The copper in a servo motor's slots must not touch the steel. Design the insulation for one slot; there are 12 in a motor, 60,000 a year.

The slot lies between two teeth 30° apart, each 8.5 mm wide with parallel sides. Measured along either tooth from the shaft axis, the slot runs from 38.5 mm, under the tooth's shoe, to 51.5 mm. Its corners are rounded 0.5 mm, and its mouth between the shoes is 3 mm wide. The stack is 100 mm long, with a plastic insulator 2.5 mm thick at each end, which the wire is bent over.

A needle winds the coils through the mouth after this part is in. Later a closing strip is pushed in lengthwise and needs a ledge on each side of the mouth. The supply is 200 V, and the winding may reach 145 °C. Every bit of slot area counts.

Aramid paper stands 145 °C with margin and insulates at little thickness. I take 0.25 mm, cut flat on a steel-rule die and folded over a warm mandrel to the slot's section. A moulded lining would be several times thicker and cost copper.

The liner follows the slot's walls all the way round, with 0.5 mm outer corners to match the steel. It is 105 mm long, so it covers the stack and both 2.5 mm insulators, and the wire can't reach an edge of steel where it turns.

At the mouth, two lips fold in under the shoes. Each runs 4.4 mm from the tooth's side, which leaves 3.2 mm open between them. That is just clear of the 3 mm mouth, so the needle doesn't catch paper. The lips also insulate the shoes and are the ledges on which the closing strip lies.

The model, in CadQuery:

```python
"""Slot liner."""

import math
import cadquery as cq

SHEET, LAMINATIONS = 0.5, 200
STACK = SHEET * LAMINATIONS
SLOTS = 12
TOOTH_W = 8.5
SHOE = 38.5
SLOT_BOTTOM = 51.5
SLOT_R = 0.5
INSULATOR_T = 2.5
LINER_T, LINER_L, LINER_LIP = 0.25, STACK + 2 * INSULATOR_T, 4.4  # the lips end short of the slot's mouth, which stays open for the needle


def polar(radius, angle):
    return radius * math.cos(math.radians(angle)), radius * math.sin(math.radians(angle))


def turned(point, angle):
    c, s = polar(1, angle)
    return point[0] * c - point[1] * s, point[0] * s + point[1] * c


def prism(points, height):
    """A prism from corners (u, v) or (u, v, radius)."""
    body = cq.Workplane("XY").polyline([p[:2] for p in points]).close().extrude(height)
    for radius in sorted({p[2] for p in points if len(p) > 2}):
        round_ones = [p[:2] for p in points if p[2:] == (radius,)]
        body = (
            body.edges("|Z")
            .filter(lambda e: any(math.dist(e.Center().toTuple()[:2], p) < 1e-4 for p in round_ones))
            .fillet(radius)
        )
    return body


SLOT_PITCH = 360 / SLOTS


def on_tooth(radial, across):
    """A point given along and across the tooth before a slot, seen from that slot, whose middle is the x axis."""
    return turned((radial, across), -SLOT_PITCH / 2)


def liner_corners(inset):
    """A line inset from the slot's wall, from lip to lip."""
    side = [on_tooth(SHOE + inset, TOOTH_W / 2 + LINER_LIP), (*on_tooth(SHOE + inset, TOOTH_W / 2 + inset), SLOT_R - inset),
            (*on_tooth(SLOT_BOTTOM - inset, TOOTH_W / 2 + inset), SLOT_R - inset)]
    return side + [((SLOT_BOTTOM - inset) / math.cos(math.radians(SLOT_PITCH / 2)), 0, SLOT_R - inset)] + [(x, -y, *r) for x, y, *r in reversed(side)]


result = prism(liner_corners(0) + liner_corners(LINER_T)[::-1], LINER_L)
```
